Three acrylic panels, each 8 mm thick, butt together under a desktop robot, and a pair of these parts under each seam keeps it from folding when the arm reaches out sideways. That puts about 0.5 N m on each part. With the seam as datum, each panel has M3 threaded inserts 15 and 40 mm away, in one line square to the seam; they are 3 mm long and need 1 mm of free depth above them. The board must lie flat on the bench, so part and screw heads have to sink into the panels, and at least 1 mm of acrylic must remain over the inserts. The kits stand in dry rooms; 4,800 pieces are needed a year.

Depth decides this part. Of the panel's 8 mm, 4 go to the inserts and 1 must remain, so the plate and its clearance get 3 mm at most. Steel makes the best use of that. I take galvanised DX51D, 2.66 mm thick, which needs no further coating indoors.

The screws are countersunk M3. Their cone takes 1.66 mm of the thickness and leaves 1 mm of straight hole under it, so the heads end flush and don't pull through.

The plate is 100 mm long, which puts 10 mm of steel beyond the outer screws, and 30 mm wide. Across a countersink about 23 x 2.66 mm remain, or 27 mm³. If the plate took the whole 0.5 N m in bending, that would be under 20 MPa.

A laser cuts the outline, with 6 mm corners that a milling cutter can follow in the panel's pocket. The four holes are drilled and sunk in a jig, and tumbling takes off the burrs.

The model, in CadQuery:

```python
"""Joining plate."""

import cadquery as cq

CLEAR = {2: 2.4, 2.5: 2.9, 3: 3.4, 4: 4.5, 5: 5.5, 6: 6.6}
SINK = 2.24  # ISO 10642 head, in diameters
JOINER = (30, 100, 2.66)
JOINER_R = 6
JOINER_HOLES = (15, 40)

JOINER_ROW = [side * y for side in (-1, 1) for y in JOINER_HOLES]

plate = (
    cq.Workplane("XY")
    .box(*JOINER, centered=(True, True, False))
    .edges("|Z")
    .fillet(JOINER_R)
    # Countersunk holes with the heads flush under z = 0
    .faces("<Z")
    .workplane(origin=(0, 0, 0))
    .pushPoints([(0, y) for y in JOINER_ROW])
    .cskHole(CLEAR[3], SINK * 3, 90)
)

result = plate
```
